Small water-sampling bottles of PVC hollow bar, 89 mm outside and 66 mm inside, need a threaded mount for each hand-turned bleed valve. The bottle has a flat-bottomed round seat, 20 mm across and 8 mm deep, with a 4 mm port in its centre. Measured outward from the seat's floor, the valve's M12 × 1 thread runs from 6.5 to 22 mm when shut, and the underside of its knob stands at 24 mm. Only hand torque loads the joint, in seawater. Forty-eight are needed a year.

The bottle is PVC, so a PVC boss can be solvent-cemented into it and become part of the wall. A metal insert would need a seal of its own. I turn it from bar, drill and tap it right through, and part it off; 48 a year don't repay a mould.

The outside is 19.9 mm, which leaves 0.05 mm all round for cement in the 20 mm seat. The M12 × 1 thread leaves a wall of almost 4 mm.

At 22 mm long, the boss covers the valve's full thread and stops 2 mm short of the knob, so the valve's cone reaches the port before the knob touches. It stands 14 mm out of the bottle. Both ends have 0.5 mm chamfers outside, so either end can go in first.

The model, in build123d:

```python
"""Port boss."""

from build123d import *

BOSS_D = 20
BOSS_L = 22
VALVE_THREAD = 12


def half_section(points):
    """A turned piece's half section, from (radius, height) points."""
    with BuildSketch(Plane.XZ) as section:
        Polygon(*points, align=None)
    return section.sketch


BOSS_R = BOSS_D / 2 - 0.05
BOSS_OUTSIDE = [(BOSS_R - 0.5, 0), (BOSS_R, 0.5), (BOSS_R, BOSS_L - 0.5), (BOSS_R - 0.5, BOSS_L)]

with BuildPart() as boss:
    revolve(half_section([(VALVE_THREAD / 2, 0), *BOSS_OUTSIDE, (VALVE_THREAD / 2, BOSS_L)]), Axis.Z)

result = boss.part
```
